In a hoist's hook block, two sheaves turn side by side between two round cheeks. When the load lands and the ropes go slack, they must not jump out of their grooves. Datum: the sheaves' axis.

- Sheaves 170 across; ropes of 4 mm run round their lower half and leave upwards.
- Cheeks 178 across, with 72 between their inner faces.
- The cheeks need a firm tie below the axis to keep them parallel.
- Liquid from the tanks drips into the block and must not collect.
- 30 a year.

A strip bent to a half circle covers just the part where the ropes lie, and leaves the top open for them. Its outside is flush with the cheeks at 178. With a thickness of 2 its inside radius is 87, so it clears the sheaves by 2 mm. A 4 mm rope cannot get through that.

The strip is 72 wide and fits between the cheeks. Welded along both edges, it also becomes the tie that holds them apart and parallel.

A half circle is a trough, so there is an 8 mm drain hole at its lowest point. S235 is enough: the strip is cut flat by laser with its hole, then rolled, which needs no tool of its own.

CAD program (build123d, mm):

```python
"""Sheave guard. The sheaves' axis is z, and y points down."""

from collections import namedtuple
from build123d import *

SPACER_L = 10.8
BLOCK_PLAY = 0.4
BLOCK_D = 178
GUARD_T = 2
DRAIN_D = 8  # at the sheave guard's lowest point
Bearing = namedtuple("Bearing", "bore od w rim")
SHEAVE_BEARING = Bearing(20, 47, 14, 28.6)
SHEAVE_Y = SHEAVE_BEARING.w / 2 + SPACER_L
BLOCK_Y = 2 * SHEAVE_Y + BLOCK_PLAY  # the cheeks' inner faces
CUT = Mode.SUBTRACT


def rods(d, points, z0, z1, plane=Plane.XY, mode=Mode.ADD):
    with Locations(*[plane.location * Pos(x, y, (z0 + z1) / 2) for x, y in points]):
        Cylinder(d / 2, abs(z1 - z0), mode=mode)


def holes(d, points, z0=-30, z1=30, plane=Plane.XY):
    rods(d, points, z0, z1, plane, CUT)


def outline(corners, plane=Plane.XY):
    """A sketch through corners (x, y), or (x, y, radius) where they are rounded."""
    with BuildSketch(plane) as sketch:
        with BuildLine():
            Polyline(*[c[:2] for c in corners], close=True)
        make_face()
        for x, y, radius in (c for c in corners if len(c) == 3):
            fillet(sketch.vertices().sort_by_distance((x, y, 0))[0], radius)
    return sketch.sketch


r = BLOCK_D / 2
with BuildPart() as guard:
    revolve(outline([(r - GUARD_T, -BLOCK_Y), (r, -BLOCK_Y), (r, BLOCK_Y), (r - GUARD_T, BLOCK_Y)], Plane.XZ), Axis.Z, 180)
    holes(DRAIN_D, [(0, 0)], 0, BLOCK_D, Plane.ZX)

result = guard.part
```
